Two toothed belts run along one side of a robot's wrist, and they need a lid. The wrist works among hooks and fixtures, in fibre dust and coolant mist, and will get knocked.

The lid closes a flat milled face on the aluminium wrist casting. That face is 358 mm long and 108 wide, with fully round ends; its end radii are centred on the two pulley axes, 250 mm apart. Take the front axis as datum, x forward.

The pulleys have 68 mm flanges, and they and their shafts stand up to 22 mm proud of the face. M5 threads 12 mm deep are there: eight at x = -215, -150, -85 and -20, y = ±47; three round the front end on a 47 mm radius at 0 and ±58°; one at x = -297. The lid comes off for belt service. We build 400 robots a year, with one lid each.

A thin sheet lid would dent into the belts, and a milled one would turn most of its block into chips. At 400 a year a sand casting in A356 gives a stiff shell from one simple pattern. Only the joint face, the screw holes and the scallops for their heads are machined.

The outside follows the wrist's face, 358 × 108 mm, and is 30 mm high with an 11 mm rounding along its top edge, so that it slides off obstacles. The room inside is 25 mm deep and at least 71 mm wide. That clears the pulleys by 3 mm above and about 1.5 mm at the sides, and leaves a 5 mm roof.

The walls are nearly 18 mm thick at the joint, wide enough to hold the twelve screws outside the belt room. Each screw head sits in a scallop 20 mm above the joint, so it stays below the top. A low round boss, 46 mm across, stands on the outside.

The model, in CadQuery:

```python
"""Belt cover."""

import math
import cadquery as cq

DRAFT = math.tan(math.radians(2))
CLEAR = {3: 3.4, 4: 4.5, 5: 5.5, 6: 6.6, 8: 9, 10: 11, 12: 13.5, 16: 17.5, 20: 22}


def polar(r, angle):
    return r * math.cos(math.radians(angle)), r * math.sin(math.radians(angle))


def grid(xs, ys):
    return [(x, y) for x in xs for y in ys]


CROSS_X = -250
CHEEK_R = 54
COVER_HEIGHT = 30
COVER_SCREWS = [*grid((-215, -150, -85, -20), (-47, 47)), *[polar(47, a) for a in (-58, 0, 58)], (CROSS_X - 47, 0)]
COVER_SEAT, COVER_BOSS, COVER_BOSS_X = 20, (46, 1.5), -95


def pad(w, h, top):
    """A drafted pad that is w by h at its top."""
    grow = DRAFT * top
    return (
        cq.Workplane("XY", origin=(CROSS_X / 2, 0, 0))
        .slot2D(w + 2 * grow, h + 2 * grow)
        .workplane(offset=top)
        .slot2D(w, h)
        .loft(ruled=True)
    )


def cover_skin():
    boss = cq.Solid.makeCone(
        COVER_BOSS[0] / 2,
        COVER_BOSS[0] / 2 - COVER_BOSS[1],
        COVER_BOSS[1],
        pnt=cq.Vector(COVER_BOSS_X, 0, COVER_HEIGHT),
    )
    return (
        pad(2 * CHEEK_R - CROSS_X - 2, 2 * CHEEK_R - 2, COVER_HEIGHT)
        .faces(">Z").edges().fillet(11)
        .union(cq.Workplane(obj=boss))
    )


def cover_room():
    return pad(71 - CROSS_X, 71, COVER_HEIGHT - 5).faces(">Z").edges().fillet(2.5)


result = (
    cover_skin()
    .cut(cover_room())
    .copyWorkplane(cq.Workplane("XY", origin=(0, 0, COVER_HEIGHT)))
    .pushPoints(COVER_SCREWS)
    .cboreHole(CLEAR[5], 16, COVER_HEIGHT - COVER_SEAT)
)
```
